The near half of a laboratory robot's cabinet needs an outer skin that also lets a loudspeaker and a camera through. Measured from the robot's centre and the floor, its faces lie at x ±300 and y −425 with R120 corners, between a band that ends at 384 mm and a deck rim that starts at 731 mm, and it meets the side doors at y −265; posts with M4 threads stand behind both flanks at y −280, 430 and 686 mm high. The speaker, a 104 mm square box with an 84 mm cone, is glued by its 5 mm rim behind the front at x 0, 488 mm high, and the camera's 20 mm barrel looks out at 636 mm; the skin is wiped with cleaners, and 120 a year are needed.

Flat sheet steel rolled round two corners gives the whole skin in one piece, without a seam on the front. I use 1.52 mm DC01, laser cut flat, then rolled and powder coated. It runs from 386 to 730.5 mm, which leaves narrow gaps to band and deck rim.

For the speaker I cut 100 round holes of 4 mm at 9.5 mm pitch. The field is 89.5 mm square, so it covers the cone, and the box's 5 mm rim still meets closed sheet for its glue. The steel between two holes is 5.5 mm wide, which keeps the front stiff there.

The camera's hole is 20.4 mm, just enough for the barrel to enter and be centred. Four screws go into the posts through the flanks, out of sight from the front. The edges of the outline and the grille are broken by 0.25 mm so that the coating doesn't thin out on them.

The part in FreeCAD (millimetres):

```python
"""Speaker skin."""

import FreeCAD as App
import Part
from FreeCAD import Vector
import math

WIDTH, CORNER = 600, 120
LENGTH = 850
SKIN = 1.52
SEAM = 1  # gap between covers
EDGE_BREAK = 0.25  # on the edges of the outline and of the grille's holes
TOP_Z = 385
CHAMFER_Z = 731
CABINET_SEAM_Y = 265
ALONG_X = Vector(1, 0, 0)
ALONG_Y = Vector(0, 1, 0)
CLEAR = {2: 2.4, 3: 3.4, 4: 4.5, 5: 5.5, 6: 6.6, 8: 9, 10: 11}


def drill(at, d, axis):
    """A cutter through the sheet, centred on its outer face."""
    return Part.makeCylinder(d / 2, 4 * SKIN, at - axis * (2 * SKIN), axis)


def break_edges(sheet, size, seam_y, z0, z1, hole):
    """Chamfers the outline on both faces, and the round holes of this diameter; the others are covered."""
    edges = []
    for e in sheet.Edges:
        c = e.CenterOfMass
        on_end = min(abs(c.z - z0), abs(c.z - z1), abs(c.y - seam_y)) < 1e-4
        outline = on_end and e.Length > 2 * SKIN
        round_hole = isinstance(e.Curve, Part.Circle) and abs(2 * e.Curve.Radius - hole) < 1e-4
        if outline or (round_hole and e.isClosed()):
            edges.append(e)
    return sheet.makeChamfer(size, edges)


def bent_line(inset, seam_y, z):
    """One face of the bent sheet, seen from above."""
    x, y, r = WIDTH / 2 - inset, -LENGTH / 2 + inset, CORNER - inset
    k = r * (1 - math.sqrt(0.5))
    a, b = Vector(-x, seam_y, z), Vector(-x, y + r, z)
    c, d = Vector(-x + r, y, z), Vector(x - r, y, z)
    e, f = Vector(x, y + r, z), Vector(x, seam_y, z)
    return [
        Part.LineSegment(a, b).toShape(),
        Part.Arc(b, Vector(-x + k, y + k, z), c).toShape(),
        Part.LineSegment(c, d).toShape(),
        Part.Arc(d, Vector(x - k, y + k, z), e).toShape(),
        Part.LineSegment(e, f).toShape(),
    ]


def u_skin(seam_y, z0, z1):
    """A sheet rolled round both near corners."""
    x = WIDTH / 2
    right = Part.makeLine(Vector(x, seam_y, z0), Vector(x - SKIN, seam_y, z0))
    left = Part.makeLine(Vector(-x + SKIN, seam_y, z0), Vector(-x, seam_y, z0))
    outer, inner = bent_line(0, seam_y, z0), bent_line(SKIN, seam_y, z0)
    profile = Part.Face(Part.Wire(outer + [right] + inner[::-1] + [left]))
    return profile.extrude(Vector(0, 0, z1 - z0))


POST_BORES = 15
SKIN_SCREW_Z = (430, 686)
SKIN_SCREWS = [Vector(x, -CABINET_SEAM_Y - POST_BORES, z) for x in (-WIDTH / 2, WIDTH / 2) for z in SKIN_SCREW_Z]
GRILLE_AT, GRILLE_PITCH, GRILLE_COUNT, GRILLE_HOLE = Vector(0, -LENGTH / 2, 488), 9.5, 10, 4
LENS_AT, LENS = Vector(0, -LENGTH / 2, 636), 20

seam_y = -CABINET_SEAM_Y - SEAM / 2
z0, z1 = TOP_Z + SEAM, CHAMFER_Z - SEAM / 2

skin = u_skin(seam_y, z0, z1)
holes = [drill(at, CLEAR[4], ALONG_X) for at in SKIN_SCREWS]
steps = [(i - (GRILLE_COUNT - 1) / 2) * GRILLE_PITCH for i in range(GRILLE_COUNT)]
holes += [drill(GRILLE_AT + Vector(x, 0, z), GRILLE_HOLE, ALONG_Y) for x in steps for z in steps]
holes.append(drill(LENS_AT, LENS + 0.4, ALONG_Y))
skin = skin.cut(holes)

result = break_edges(skin, EDGE_BREAK, seam_y, z0, z1, GRILLE_HOLE)
Part.show(result)
```
